This bar carries both suspension arms on one side of an outdoor robot. Datum: mid-wheelbase at ground level; x along, z up.

- Arm pivots (±78, 170.5): two flanged bushes each, Ø28, 10 mm of barrel from either face. Outer face: caps, four M4 on Ø44.
- Deck: rests at z 215, M5 at x 0, ±75.
- Inner face: chassis spacers (±48, 202), Ø14 spigots 3 long, tapped M8 for screws from the outer face; strut posts (±95, 204), Ø12 spigots 3 long, M8.
- Outer face: stop plate, M5 (±19, 202).
- Each arm's Ø16 stop post swings through the bar at 57.5 mm from its pivot, from 3° to 24° below level, towards the middle. It meets a rubber buffer above (x ±27, seat z 186, M5 stud) and a Ø20 pad below (x ±28, seat z 134, Ø8 spigot 9 long), which takes 4,800 N.

Stay above z 115. Wet, muddy. 200 a year.

Bores, threads and stop seats must keep their places to each other, so the bar is milled from one piece of 6061-T6 plate and anodised. It is 21 mm thick: two 10 mm bush barrels and 1 mm between them.

Lobes of 27 mm radius surround the pivots, joined by a bridge 29 mm high under the deck. A stem 16 mm wide hangs from the bridge and leaves 4.6 mm to the swinging posts. At its foot a 9 mm ledge on each side carries a pad.

The ledge's root decides the shape. With a square corner, 4,800 N at 20 mm from the stem gives 96 N m on a 21 x 9 section: 340 MPa, too much for 6061. A 10 mm radius into the stem brings the worst place to about 200 MPa.

The buffers' threads are tapped through the bridge from the top edge, where the tool has free access and the deck later covers the holes.

CAD program (build123d, mm):

```python
"""Pivot bar, drawn lying down: x is the brief's x, y its height z, and z runs from the inner face at 0 to the outer face."""

from collections import namedtuple
from math import cos, hypot, radians, sin
from build123d import *

Holes = namedtuple("Holes", "places d depth kind through counterbore countersink pitch spare", defaults=("plain", True, None, None, None, 3))
PITCH = {3: 0.5, 4: 0.7, 5: 0.8, 6: 1.0, 8: 1.25, 10: 1.5}
CLEARANCE = {3: 3.4, 4: 4.5, 5: 5.5, 6: 6.6, 8: 9.0}
FLIP = Rot(180, 0, 0)
HANG = (Align.CENTER, Align.CENTER, Align.MAX)


def polar(radius, angle):
    return radius * cos(radians(angle)), radius * sin(radians(angle))


def circle_of(count, pcd, start=0):
    return [polar(pcd / 2, start + k * 360 / count) for k in range(count)]


def both_x(points):
    return [(s * x, y) for x, y in points for s in ((1, -1) if x else (1,))]


def closed_x(half):
    """An outline from its +x half."""
    return [*half, *((-x, y) for x, y in reversed(half))]


def above(points, z):
    return [Pos(x, y, z) for x, y in points]


def below(points, z):
    return [Pos(x, y, z) * FLIP for x, y in points]


def facing(origin, way):
    return Plane(origin, z_dir=way).location


def clear(places, size, depth, **more):
    return Holes(places, CLEARANCE[size], depth, **more)


def tapped(places, size, depth, through=False, pitch=None, **more):
    return Holes(places, size, depth, "thread", through, pitch=pitch or PITCH[size], **more)


def drilled_depth(holes):
    """A blind thread is drilled some spare pitches deeper, a blind reamed hole 1.5 mm."""
    return holes.depth + (0 if holes.through else {"thread": holes.spare * (holes.pitch or 0), "reamed": 1.5}.get(holes.kind, 0))


def core_d(holes):
    """The stock drill that goes before the tap or the reamer."""
    return round(holes.d - {"thread": holes.pitch, "reamed": 0.2, "bored": 0.4}.get(holes.kind, 0) + 0.001, 1)


PIVOT_X, PIVOT_Z = 78, 170.5
DECK_Z = 215
OUTRIGGER_X, BAR_BOLT_Z, OUTRIGGER_SPIGOT = 48, 202, 14
OUTRIGGERS = both_x([(OUTRIGGER_X, BAR_BOLT_Z)])
STRUT_TOP = (95, 204)
BAR_T = 21
BAR_X = 105
BAR_LOBE_R, BAR_BRIDGE_Z, BAR_BRIDGE_R = BAR_X - PIVOT_X, 186, 12
PIVOTS = both_x([(PIVOT_X, PIVOT_Z)])
BUSH_D = 28
CAP_SCREWS = circle_of(4, 44, 45)
BAR_BUSH_HOLES = Holes(above(PIVOTS, BAR_T) + below(PIVOTS, 0), BUSH_D, BAR_T, countersink=BUSH_D + 2)
STOP_SCREWS = both_x([(19, BAR_BOLT_Z)])
BAR_SCREWS_X = (-75, 0, 75)
EYE_BORE = 12
SPIGOT_L = 3  # of the chassis spacers (the outriggers) and the strut posts in the bar
BUFFER_X, BUMP_STOP_X = 27, 28
BUFFER, BUMP_STOP, BUMP_SPIGOT = (20, 13, 8), (20, 10, 9), 8  # across, high, stud or spigot
STEM_W, STEM_R, LEDGE_X, LEDGE_Z, LEDGE_R = 16, 5.5, 38, (125, 134), 7
LEDGE_ROOT_R = BUMP_STOP_X - BUMP_STOP[0] / 2 - STEM_W / 2  # each ledge sweeps into the stem from its bump stop's edge
BAR_CAP_HOLES = tapped(above([(x + u, z + v) for x, z in PIVOTS for u, v in CAP_SCREWS], BAR_T), 4, 10)
BAR_BOLT_HOLES = clear(above(OUTRIGGERS, BAR_T), 8, BAR_T, counterbore=(15, 11), countersink=17)
BAR_OUTRIGGER_SEATS = Holes(below(OUTRIGGERS, 0), OUTRIGGER_SPIGOT, SPIGOT_L + 0.2, "bored", False)
BAR_STOP_HOLES = tapped(above(STOP_SCREWS, BAR_T), 5, 13.5)
BAR_STRUT_HOLES = tapped(below(both_x([STRUT_TOP]), 0), 8, 16, spare=2)
BAR_POST_SEATS = Holes(BAR_STRUT_HOLES.places, EYE_BORE, SPIGOT_L + 0.2, "bored", False)
BAR_DECK_HOLES = tapped([facing((x, DECK_Z, BAR_T / 2), (0, 1, 0)) for x in BAR_SCREWS_X], 5, 12.5)
BRIDGE_H = DECK_Z - BAR_BRIDGE_Z
BAR_BUFFER_HOLES = tapped([facing((x, DECK_Z, BAR_T / 2), (0, 1, 0)) for x in (BUFFER_X, -BUFFER_X)], 5, BRIDGE_H, True,
                          counterbore=(6, BRIDGE_H - BUFFER[2] - 2))  # tapped from above, where the deck covers them
BAR_LEDGE_HOLES = Holes([facing((x, LEDGE_Z[0], BAR_T / 2), (0, -1, 0)) for x in (BUMP_STOP_X, -BUMP_STOP_X)], BUMP_SPIGOT, LEDGE_Z[1] - LEDGE_Z[0])


def drill(*patterns):
    """Cuts hole patterns into the piece that is being built."""
    for holes in patterns:
        with Locations(*holes.places):
            Cylinder(holes.d / 2, holes.depth, align=HANG, mode=Mode.SUBTRACT)
            if drilled_depth(holes) > holes.depth:
                Cylinder(core_d(holes) / 2, drilled_depth(holes), align=HANG, mode=Mode.SUBTRACT)
            if holes.counterbore:
                Cylinder(holes.counterbore[0] / 2, holes.counterbore[1], align=HANG, mode=Mode.SUBTRACT)
            if holes.countersink:
                Cone(0, holes.countersink / 2, holes.countersink / 2, align=HANG, mode=Mode.SUBTRACT)


def bar_outline():
    """Two lobes for the pivots and, hanging from the bridge between them, a stem with a ledge for each bump stop."""
    inner_x, (low, high) = PIVOT_X - BAR_LOBE_R, LEDGE_Z
    at = lambda x, z: sketch.vertices().filter_by(lambda v: hypot(abs(v.X) - x, v.Y - z) < 0.1)
    with BuildSketch() as sketch:
        Polygon(*closed_x([(LEDGE_X, low), (LEDGE_X, high), (STEM_W / 2, high), (STEM_W / 2, BAR_BRIDGE_Z),
                           (inner_x, BAR_BRIDGE_Z), (inner_x, PIVOT_Z), (BAR_X, PIVOT_Z), (BAR_X, DECK_Z)]), align=None)
        with Locations(*PIVOTS):
            Circle(BAR_LOBE_R)
        fillet(at(inner_x, BAR_BRIDGE_Z), BAR_BRIDGE_R)
        fillet(at(STEM_W / 2, BAR_BRIDGE_Z), STEM_R)
        fillet(at(STEM_W / 2, high), LEDGE_ROOT_R)
        fillet(at(LEDGE_X, low), LEDGE_R)
        fillet(at(LEDGE_X, high), 1)
        fillet(at(BAR_X, DECK_Z), 2)
    return sketch.sketch


with BuildPart() as piece:
    extrude(bar_outline(), BAR_T)
    drill(BAR_BUSH_HOLES, BAR_CAP_HOLES, BAR_BOLT_HOLES, BAR_OUTRIGGER_SEATS, BAR_STOP_HOLES, BAR_STRUT_HOLES, BAR_POST_SEATS,
          BAR_DECK_HOLES, BAR_LEDGE_HOLES, BAR_BUFFER_HOLES)

result = piece.part
```
